In a toy's leg linkage this link ties a moving elbow to a fixed pivot 17 mm away, and it carries load only along its length. The fixed pivot is a pin with a shoulder 6.3 mm across and 4 mm long between its seat and its head. The elbow is a 3.5 mm pin on another link, with two 1.9 mm lugs centred 1.8 mm out, whose undersides stand 4 mm above that link's face. The lugs point along that link. While walking, the two links stay between 44° and 84° to each other. A held foot loads the part with about 43 N, in push or pull. Children put it together and take it apart by hand. Make 800,000 a year.

Both neighbours offer 4 mm of length, so both eyes are 3.6 mm thick and keep 0.4 mm of end play.

The elbow eye is a keyhole: a 3.7 mm bore with two notches for the lugs. I point the notches along the link. The lugs then pass only when the two links lie in line, which is at least 44° from anything walking does. The other eye has a plain 6.5 mm bore for the shoulder.

Since the load runs along the link, the bar between the eyes can be slim. At 5.8 by 2 mm it sees 43 / 11.6 = 3.7 MPa. The walls of the large eye, 1.55 mm thick on either side, see about the same.

The part is symmetrical about its middle plane. It can be fitted either way up, and its ABS injection mould splits on that plane without slides. The gate is on the outside of the large eye, clear of both bores.

The model, in CadQuery:

```python
"""Lower rocker."""

import cadquery as cq

LEAD_IN = 0.3
LOWER_ROCKER_L = 17
EYE_T = 3.6
LINK_EDGE = 0.4
KEYHOLE_D, NOTCH_D, NOTCH_BLEND = 3.7, 2.2, 0.8
LUG_OFFSET = 1.8
KNEE_BOSS_D = 7.6
BOSS_EDGE = 0.25
LOWER_ROCKER_W, LOWER_ROCKER_T, PIVOT_EYE_D, PIVOT_EYE_BORE = 5.8, 2, 9.6, 6.5
SIDES = (-1, 1)


def mouths(d):
    """A lead-in at both ends of a hole along z."""
    cone = cq.Solid.makeCone(
        d / 2 - LEAD_IN, d / 2 + LEAD_IN, 2 * LEAD_IN, pnt=cq.Vector(0, 0, EYE_T / 2 - 2 * LEAD_IN)
    )
    return cq.Workplane(obj=cone).mirror("XY", union=True)


def keyhole():
    """Through an eye: a bore, and two notches for the lugs that blend into it."""
    notches = (
        cq.Workplane()
        .pushPoints([(side * LUG_OFFSET, 0) for side in SIDES])
        .cylinder(EYE_T, NOTCH_D / 2)
    )
    return (
        cq.Workplane()
        .cylinder(EYE_T, KEYHOLE_D / 2)
        .union(notches)
        .edges("|Z")
        .filter(lambda e: abs(e.Center().y) > NOTCH_D / 4)
        .fillet(NOTCH_BLEND)
        .union(mouths(KEYHOLE_D))
    )


def disc(d):
    return cq.Workplane().cylinder(EYE_T, d / 2).faces("|Z").edges().fillet(BOSS_EDGE)


bar = (
    cq.Workplane()
    .box(LOWER_ROCKER_L, LOWER_ROCKER_W, LOWER_ROCKER_T, centered=(False, True, True))
    .faces("|Z")
    .edges()
    .fillet(LINK_EDGE)
)
rocker = (
    bar.union(disc(PIVOT_EYE_D))
    .union(disc(KNEE_BOSS_D).translate((LOWER_ROCKER_L, 0, 0)))
    .cut(cq.Workplane().cylinder(EYE_T, PIVOT_EYE_BORE / 2))
    .cut(mouths(PIVOT_EYE_BORE))
    .cut(keyhole().translate((LOWER_ROCKER_L, 0, 0)))
)

result = rocker
```
